Housing of a spring-locked, air-opened pallet chuck on a robot. Datum: centre of the robot face, Z toward the pallet; mm.

- Robot plate: M8 at (±71, ±22.5); 6 mm dowels at (72.5, 9), (−72.5, −9).
- Socket on Z: 49 flange pulls forward at Z 53.5, 30 kN peak; 45 ring ahead.
- Piston: 132 × 56 oblong, front face reaching Z 31.2; beyond X ±31.5 its lobes reach Z 44.2. Its 52 rod runs forward to Z 46.5.
- Rear cover: 4.2 thick, clear of the plate, with a sealed spigot in the cylinder's mouth up to Z 8.5; M4 at (±34, ±26.5), (±55, ±24.5).
- Seating pads, 15 × 5, at (±48, ±20), tops at Z 60.5; 12 × 7.8 bushes at (±52, 0), 15.4 kN sideways.
- Pallet adapter's ears: 25° slopes from X ±62.75 at Z 60.
- On +Y: three M5 air ports (unlock, boost, seat cleaning at 6 bar); 4 mm switches at X ±41.5.
- Front: 8 × 16 × 4.7 presence sensor.
- +X end: 34.6 × 9.6 × 0.5 label at Z 14.5.
- Room 175 × 70. Coolant. 300 a year.

The body must be light yet carry 30 kN, so it is 7075, milled from plate and anodised; 300 a year doesn't pay for a casting tool. It is 159 × 63 × 60 mm.

The oblong cylinder opens to the back and leaves 3.5 mm side walls. Its mouth stands back 0.5 mm, so the piston's seal passes the boost slot untouched on its way in. Two deeper pockets take the piston's lobes.

The socket's flange pulls on a shoulder with 6.5 mm of metal ahead of it. Corner posts and two dowel bosses reach past the cover to the robot's plate, so the mounting load bypasses the cover.

Cleaning air enters a groove round the socket, only 2 mm wide because it lies under that shoulder. Galleries lead on to the pads and to three jets in each slope. The switches lie in C-slots that run out at the back, and the sensor sits in a pocket with a flared notch for its lead.

The part in build123d (millimetres):

```python
"""Body."""

from math import acos, cos, radians, sin, sqrt, tan
from build123d import *

LENGTH, WIDTH, HEIGHT, CORNER_R = 159, 63, 60, 10
FACE_LENGTH, SLOPE = 125.2, 25
FACE_CHAMFER = 1
SLOPE_CHAMFER = 0.6
EDGE = 0.3
SEAL_LEAD, SEAL_LEAD_ANGLE = 0.4, 30  # the lead-in of each edge that an O-ring passes
SEAL_LEAD_L = SEAL_LEAD / tan(radians(SEAL_LEAD_ANGLE))
SEAT_Z = HEIGHT + 0.5  # the four pads alone carry the adapter; they are ground as a set, to suit their body
MOUNT_X = 71
MOUNT_Y = 22.5
MOUNT_SEAT_Z = 20
M8_HOLE, M8_COUNTERBORE = 9, 14
RIM_FOOT, RIM_SIDE, RIM_DEPTH = 0.9, 0.25, 0.5  # a chamfer blunts each counterbore's thin rim in the slope
DOWEL_AT = [(72.5, 9), (-72.5, -9)]
DOWEL_D = 6
DOWEL_DEPTH = 16.5
DOWEL_BOSS_D = 10
LABEL_L = 35
LABEL_W = 10
LABEL_T = 0.5
LABEL_Z = 14.5
PAD_X = 48
PAD_Y = 20
PAD_D = 15
PAD_T = 5
BUSH_X = 52
BUSH_D = 12
BUSH_L = 7.8  # its seat ends clear of the middle jet
PIN_PRESS = 0.02
SENSOR_X = 32
SENSOR_Y = 9.5
SENSOR_W = 8
SENSOR_T = 4.7
SENSOR_GAP = 0.2
SENSOR_SCREW_Y, SENSOR_RELIEF_D, NOTCH_FLARE, NOTCH_R = 21.5, 3, 4, 8
SENSOR_FLOOR_Z = HEIGHT - SENSOR_T  # flush with the face, 0.5 from the seated adapter
COVER_T = 4.5
POST_X = 64
POST_Y = 17
POST_R = 7
COVER_SCREW_AT = [(sx * x, sy * y) for x, y in ((34, 26.5), (55, 24.5)) for sx in (1, -1) for sy in (1, -1)]
M4_THREAD_DEPTH = 9
OVAL_R, OVAL_LEAN, OVAL_END_X, OVAL_CORNER_R = 28, 10, 66, 12
MOUTH_RELIEF, MOUTH_RELIEF_Z = 0.5, 11.2  # the wall stands back here, so that the piston's seal passes the boost slot untouched
CYLINDER_FLOOR_Z = 31.5
LOBE_X = 31
LOBE_H = 13
LOBE_R = 10.5
ROD_BORE, ROD_SEAL_Z, ROD_END_Z, SHOULDER_Z = 52, 34, 46.8, 53.5
MOVING_GLAND = 1.7
MOVING_GROOVE = 2.5
FACE_GLAND = 0.8
RING_D = 45
FLANGE_D = 49
FLOATING = 0.14
PORT_X, PORT_Z, PURGE_PORT_Z = 26.5, 33, 50
PORT_THREAD_DEPTH, PORT_DRILL_DEPTH = 4.8, 6
UNLOCK_HOLE_D, UNLOCK_WELL_Y, UNLOCK_WELL_D, UNLOCK_WELL_DEPTH = 2.5, 20, 6, 4
UNLOCK_HOLE_Z = PORT_Z + 0.7  # off the port's centre, to leave a wall to the cylinder's floor
BOOST_Y, BOOST_HOLE_D, BOOST_SLOT_AT, BOOST_SLOT_D, BOOST_SLOT_Z, BOOST_SLOT_W = 28, 3, (25.5, 21.8), 12, 8.5, 2.5
BOOST_SEAT_D = 5.2  # the cover shuts the drilling on an O-ring
PURGE_RING_D, PURGE_RING_Z, PURGE_RING_W, PURGE_BAY_D, PURGE_BAY_X, GALLERY_END_X = 52, 50, 2, 32, 14, 28.5
PURGE_TANGENT = acos((PURGE_RING_D - PURGE_BAY_D) / 2 / PURGE_BAY_X)
GALLERY_X = 56
GALLERY_Z = 48.5
PLUG_THREAD_DEPTH = 6.5
END_PLUG_X, END_PLUG_SEAT_D = 66, 5.2  # M5, since no finer drill reaches so deep
JET_D, JET_Z, JET_PITCH, JET_DEPTH = 1.2, 54, 8, 10.5
MIDDLE_JET_DEPTH = 8.5  # it ends in the long gallery, where a deburring tool reaches it through the end plug's hole
PAD_FEED_W, PAD_FEED_L = 3, 5.8
TAP_DRILL = {3: 2.5, 4: 3.3, 5: 4.2, 12: 10.2}
DRILL_POINT, REAM_STOCK, THREAD_RUN_OUT = 118, 0.2, 2
SENSOR_THREAD_DEPTH = 6.5
GROOVE_X, GROOVE_D, GROOVE_Y, GROOVE_W, GROOVE_RUN_OUT = 41.5, 4.3, 28.8, 3, 4
GROOVE_EYE_D, GROOVE_EYE_DEPTH = 4.5, 4  # each ends in a round eye
GROOVE_END_Z = {-1: 43, 1: 50}  # open, clamped
PAD_AT = [(sx * PAD_X, sy * PAD_Y) for sx in (1, -1) for sy in (1, -1)]
MOUNT_AT = [(sx * MOUNT_X, sy * MOUNT_Y) for sx in (1, -1) for sy in (1, -1)]
PORT_AT = [(-PORT_X, PORT_Z), (0, PURGE_PORT_Z), (PORT_X, PORT_Z)]  # unlock, purge, boost
BOTTOM = (Align.CENTER, Align.CENTER, Align.MIN)


def slope_x(z):
    """Half the body's length on its slope at height z."""
    return FACE_LENGTH / 2 + (HEIGHT - z) * tan(radians(SLOPE))


def slope_plane(side, z):
    """The slope at that end, with its origin at height z and its x along the width."""
    return Plane((side * slope_x(z), 0, z), (0, side, 0), (side * cos(radians(SLOPE)), 0, sin(radians(SLOPE))))


def side_plane(side, x, z):
    """The long side, facing outward."""
    return Plane((x, side * WIDTH / 2, z), (1, 0, 0), (0, side, 0))


def end_plane(side, x, z):
    return Plane((side * x, 0, z), (0, 1, 0), (side, 0, 0))


def oval(inset=0):
    """The outline of the cylinder, drawn in by inset: an arc round the socket, leaning flanks, and square ends with round corners."""
    lean, middle, corner = radians(OVAL_LEAN), OVAL_R - inset, OVAL_CORNER_R - inset
    x = OVAL_END_X - OVAL_CORNER_R
    y = (OVAL_R - OVAL_CORNER_R - x * sin(lean)) / cos(lean)
    with BuildSketch() as sketch:
        with BuildLine():
            crown = RadiusArc((0, middle), (middle * sin(lean), middle * cos(lean)), middle)
            flank = Line(crown @ 1, (x + corner * sin(lean), y + corner * cos(lean)))
            turn = RadiusArc(flank @ 1, (x + corner, y), corner)
            Line(turn @ 1, (x + corner, 0))
            mirror(about=Plane.XZ)
            mirror(about=Plane.YZ)
        make_face()
    return sketch.sketch


def lobe(side, inset=0, gap=0):
    """The end of that outline beyond the bridge."""
    with BuildSketch() as sketch:
        add(oval(inset))
        split(bisect_by=Plane((side * (LOBE_X + gap), 0, 0), z_dir=(side, 0, 0)))
        fillet(sketch.vertices().group_by(Axis.X)[0 if side > 0 else -1], LOBE_R)
    return sketch.sketch


def oval_cone(z, inset, step):
    """The room of a seal's lead-in that narrows by step to the oval of that inset."""
    rise = step / tan(radians(SEAL_LEAD_ANGLE))
    return loft([Pos(0, 0, z) * oval(inset - step), Pos(0, 0, z + rise) * oval(inset)], ruled=True, mode=Mode.PRIVATE)


def posts(gap=0):
    """The body's four corner posts, which the cover leaves free."""
    size = 40
    with BuildSketch() as sketch:
        with GridLocations(2 * (POST_X - gap) + size, 2 * (POST_Y - gap) + size, 2, 2):
            RectangleRounded(size, size, POST_R + gap)
    return sketch.sketch


def half_section(points):
    """A turned piece's half section from (radius, height) points."""
    with BuildSketch(Plane.XZ) as sketch:
        with BuildLine():
            Polyline(points, close=True)
        make_face()
    return sketch.sketch


def ring_groove(z, width, root_d, outer_d):
    return half_section([(root_d / 2, z - width / 2), (outer_d / 2, z - width / 2), (outer_d / 2, z + width / 2), (root_d / 2, z + width / 2)])


def ellipse(across, along):
    with BuildSketch() as sketch:
        Ellipse(along, across, rotation=90)
    return sketch.sketch


def point_length(d, angle=DRILL_POINT):
    return d / 2 / tan(radians(angle / 2))


def hole_tool(*steps, mouth=0, point=True):
    """The room of a stepped hole down from z = 0: (diameter, depth) pairs, a chamfer at the mouth, a drill point."""
    points, top = [(0, 0)], 0
    for k, (d, depth) in enumerate(steps):
        points += [(d / 2 + mouth, 0), (d / 2, -mouth)] if mouth and k == 0 else [(d / 2, -top)]
        points.append((d / 2, -depth))
        top = depth
    points.append((0, -top - point * point_length(steps[-1][0])))
    return revolve(half_section(points), Axis.Z, mode=Mode.PRIVATE)


def cut_at(tool, *places):
    for place in places:
        add(tool.moved(place.location if isinstance(place, Plane) else place), mode=Mode.SUBTRACT)


def from_back(x, y, z):
    return Plane((x, y, z), (1, 0, 0), (0, 0, -1))


def rim_ellipse(depth):
    """Half axes of the chamfer round a counterbore, across and along the slope, at that depth under the slope."""
    return M8_COUNTERBORE / 2 + RIM_SIDE - depth, M8_COUNTERBORE / 2 / sin(radians(SLOPE)) - depth


def rim_plane(x, y):
    """The slope at the middle of that chamfer, which lies a little toward the foot."""
    side = 1 if x > 0 else -1
    z = HEIGHT - (abs(x) - FACE_LENGTH / 2) / tan(radians(SLOPE)) - RIM_FOOT * cos(radians(SLOPE))
    return slope_plane(side, z).shift_origin((side * slope_x(z), y, z))


def sensor_pocket():
    """Left, right and low side of the presence sensor's pocket, and where the left one begins to flare."""
    flare = WIDTH / 2 - sqrt(NOTCH_R ** 2 - (NOTCH_R - NOTCH_FLARE) ** 2)
    return SENSOR_X - SENSOR_W / 2 - SENSOR_GAP, SENSOR_X + SENSOR_W / 2 + SENSOR_GAP, SENSOR_Y - SENSOR_GAP, flare


def purge_ring():
    """The outline of the purge groove: an arc round the socket, straight flanks, and a bay over each gallery."""
    ring, bay = PURGE_RING_D / 2, PURGE_BAY_D / 2
    with BuildSketch() as sketch:
        with BuildLine():
            crown = RadiusArc((0, ring), (ring * cos(PURGE_TANGENT), ring * sin(PURGE_TANGENT)), ring)
            flank = Line(crown @ 1, (PURGE_BAY_X + bay * cos(PURGE_TANGENT), bay * sin(PURGE_TANGENT)))
            RadiusArc(flank @ 1, (PURGE_BAY_X + bay, 0), bay)
            mirror(about=Plane.XZ)
            mirror(about=Plane.YZ)
        make_face()
    return sketch.sketch


with BuildPart() as body:
    with BuildSketch():
        RectangleRounded(LENGTH, WIDTH, CORNER_R)
    extrude(amount=HEIGHT)

    # Slopes, and the chamfers round the front face and down the slopes
    drop = FACE_CHAMFER / (1 - tan(radians(SLOPE)))
    half = [(slope_x(0), 0), (slope_x(HEIGHT - drop), HEIGHT - drop), (FACE_LENGTH / 2 - FACE_CHAMFER, HEIGHT)]
    with BuildSketch(Plane.XZ):
        Polygon(*half, *[(-x, z) for x, z in reversed(half)], align=None)
    extrude(amount=WIDTH, both=True, mode=Mode.INTERSECT)
    with BuildSketch(Plane.YZ):
        with Locations((WIDTH / 2, HEIGHT), (-WIDTH / 2, HEIGHT)):
            RegularPolygon(FACE_CHAMFER, 4)
    extrude(amount=LENGTH, both=True, mode=Mode.SUBTRACT)
    for side in (1, -1):
        slope = slope_plane(side, HEIGHT)
        with BuildSketch(Plane(slope.origin, slope.x_dir, slope.y_dir)):
            with GridLocations(WIDTH, 0, 2, 1):
                RegularPolygon(SLOPE_CHAMFER, 4)
        extrude(amount=HEIGHT, both=True, mode=Mode.SUBTRACT)

    # Cover seat between the corner posts and the dowels' bosses
    with BuildSketch():
        Rectangle(LENGTH + 2, WIDTH + 2)
        add(posts(), mode=Mode.SUBTRACT)
        with Locations(*DOWEL_AT):
            Circle(DOWEL_BOSS_D / 2, mode=Mode.SUBTRACT)
    extrude(amount=COVER_T, mode=Mode.SUBTRACT)

    # Cylinder with its relieved mouth and the lobes' pockets
    extrude(Pos(0, 0, COVER_T) * oval(), CYLINDER_FLOOR_Z - COVER_T, dir=(0, 0, 1), mode=Mode.SUBTRACT)
    extrude(Pos(0, 0, COVER_T) * oval(-MOUTH_RELIEF), MOUTH_RELIEF_Z - COVER_T, dir=(0, 0, 1), mode=Mode.SUBTRACT)
    add([oval_cone(COVER_T, -MOUTH_RELIEF, SEAL_LEAD), oval_cone(MOUTH_RELIEF_Z, 0, MOUTH_RELIEF)], mode=Mode.SUBTRACT)
    for side in (1, -1):
        extrude(Pos(0, 0, CYLINDER_FLOOR_Z) * lobe(side), LOBE_H, dir=(0, 0, 1), mode=Mode.SUBTRACT)

    # Piston rod's bore with its seal groove; seats of the socket's flange and ring, and the shoulder between them
    rod, flange, ring = ROD_BORE / 2, FLANGE_D / 2, RING_D / 2
    revolve(half_section([(0, CYLINDER_FLOOR_Z), (rod + EDGE, CYLINDER_FLOOR_Z), (rod, CYLINDER_FLOOR_Z + EDGE), (rod, ROD_END_Z),
                          (flange + SEAL_LEAD, ROD_END_Z), (flange, ROD_END_Z + SEAL_LEAD_L), (flange, SHOULDER_Z),
                          (ring + SEAL_LEAD, SHOULDER_Z), (ring, SHOULDER_Z + SEAL_LEAD_L), (ring, HEIGHT - EDGE), (ring + EDGE, HEIGHT), (0, HEIGHT)]),
            Axis.Z, mode=Mode.SUBTRACT)
    revolve(ring_groove(ROD_SEAL_Z, MOVING_GROOVE, ROD_BORE - 2, ROD_BORE - FLOATING + 2 * MOVING_GLAND), Axis.Z, mode=Mode.SUBTRACT)

    # Mounting screws, dowels and cover screws
    cut_at(hole_tool((M8_COUNTERBORE, HEIGHT - MOUNT_SEAT_Z), (M8_HOLE, HEIGHT)), *[Pos(x, y, HEIGHT) for x, y in MOUNT_AT])
    rim = loft([Pos(0, 0, -depth) * ellipse(*rim_ellipse(depth)) for depth in (-EDGE, RIM_DEPTH)], mode=Mode.PRIVATE)
    cut_at(rim, *[rim_plane(x, y) for x, y in MOUNT_AT])
    cut_at(hole_tool((DOWEL_D - PIN_PRESS, DOWEL_DEPTH), (DOWEL_D - REAM_STOCK, DOWEL_DEPTH + 1), mouth=EDGE), *[from_back(x, y, 0) for x, y in DOWEL_AT])
    cut_at(hole_tool((4, M4_THREAD_DEPTH), (TAP_DRILL[4], M4_THREAD_DEPTH + THREAD_RUN_OUT)), *[from_back(x, y, COVER_T) for x, y in COVER_SCREW_AT])

    # Seats of pads and bushes
    cut_at(hole_tool((PAD_D, HEIGHT - SEAT_Z + PAD_T), mouth=EDGE, point=False), *[Pos(x, y, HEIGHT) for x, y in PAD_AT])
    cut_at(hole_tool((BUSH_D, BUSH_L), mouth=EDGE, point=False), *[Pos(s * BUSH_X, 0, HEIGHT) for s in (1, -1)])

    # Presence sensor's pocket, with corner reliefs and a flared notch for the lead
    left, right, low, high = sensor_pocket()
    with BuildSketch(Plane.XY.offset(SENSOR_FLOOR_Z)):
        with BuildLine():
            walls = Polyline((left, high), (left, low), (right, low), (right, WIDTH / 2), (left - NOTCH_FLARE, WIDTH / 2))
            RadiusArc(walls @ 1, walls @ 0, NOTCH_R)
        make_face()
        with Locations((SENSOR_X, low + SENSOR_RELIEF_D / 2)):
            SlotCenterToCenter(right - left, SENSOR_RELIEF_D)
    extrude(amount=HEIGHT - SENSOR_FLOOR_Z, mode=Mode.SUBTRACT)
    cut_at(hole_tool((3, SENSOR_THREAD_DEPTH), (TAP_DRILL[3], SENSOR_THREAD_DEPTH + THREAD_RUN_OUT)), Pos(SENSOR_X, SENSOR_SCREW_Y, SENSOR_FLOOR_Z))

    # Unlock port through a well into the front chamber; boost port down the wall and through a slot into the rear chamber
    cut_at(hole_tool((5, PORT_THREAD_DEPTH), (TAP_DRILL[5], PORT_DRILL_DEPTH), point=False), *[side_plane(1, x, z) for x, z in PORT_AT])
    cut_at(hole_tool((UNLOCK_HOLE_D, WIDTH / 2 - UNLOCK_WELL_Y)), side_plane(1, -PORT_X, UNLOCK_HOLE_Z))
    cut_at(hole_tool((UNLOCK_WELL_D, UNLOCK_WELL_DEPTH), point=False), from_back(-PORT_X, UNLOCK_WELL_Y, CYLINDER_FLOOR_Z))
    cut_at(hole_tool((BOOST_SEAT_D, FACE_GLAND), (BOOST_HOLE_D, PORT_Z - COVER_T)), from_back(PORT_X, BOOST_Y, COVER_T))
    with Locations((*BOOST_SLOT_AT, BOOST_SLOT_Z)):
        Cylinder(BOOST_SLOT_D / 2, BOOST_SLOT_W, align=BOTTOM, mode=Mode.SUBTRACT)

    # Purge: ring groove with a bay toward each gallery, galleries along and across, pad feeds and slope jets
    extrude(Pos(0, 0, PURGE_RING_Z) * purge_ring(), PURGE_RING_W, dir=(0, 0, 1), mode=Mode.SUBTRACT)
    for side in (1, -1):
        start = LENGTH / 2 - END_PLUG_X
        cut_at(hole_tool((END_PLUG_SEAT_D, start), (5, start + PLUG_THREAD_DEPTH), (TAP_DRILL[5], LENGTH / 2 - GALLERY_END_X)), end_plane(side, LENGTH / 2, GALLERY_Z))
        cut_at(hole_tool((5, PLUG_THREAD_DEPTH), (TAP_DRILL[5], WIDTH / 2), point=False), *[side_plane(s, side * GALLERY_X, GALLERY_Z) for s in (1, -1)])
        cut_at(hole_tool((JET_D, JET_DEPTH)), *[slope_plane(side, JET_Z).location * Pos(k * JET_PITCH, 0) for k in (-1, 1)])
        cut_at(hole_tool((JET_D, MIDDLE_JET_DEPTH)), slope_plane(side, JET_Z))
    with BuildSketch(Plane.XY.offset(GALLERY_Z)):
        with GridLocations(2 * PAD_X + PAD_FEED_L, 2 * PAD_Y, 2, 2):
            SlotCenterToCenter(PAD_FEED_L, PAD_FEED_W)
    extrude(amount=SEAT_Z - PAD_T - GALLERY_Z, mode=Mode.SUBTRACT)

    # Switch grooves and label recesses
    for side, end in GROOVE_END_Z.items():
        cut_at(hole_tool((GROOVE_D, end - GROOVE_RUN_OUT)), from_back(side * GROOVE_X, GROOVE_Y, 0))
        with BuildSketch(side_plane(1, side * GROOVE_X, 0)):
            Rectangle(GROOVE_W, 2 * end - GROOVE_EYE_D)
        extrude(amount=GROOVE_Y - WIDTH / 2, mode=Mode.SUBTRACT)
        cut_at(hole_tool((GROOVE_EYE_D, GROOVE_EYE_DEPTH), point=False), side_plane(1, side * GROOVE_X, end - GROOVE_EYE_D / 2))
        with BuildSketch(end_plane(side, LENGTH / 2, LABEL_Z)):
            SlotOverall(LABEL_L, LABEL_W)
        extrude(amount=-LABEL_T, mode=Mode.SUBTRACT)

result = body.part
```
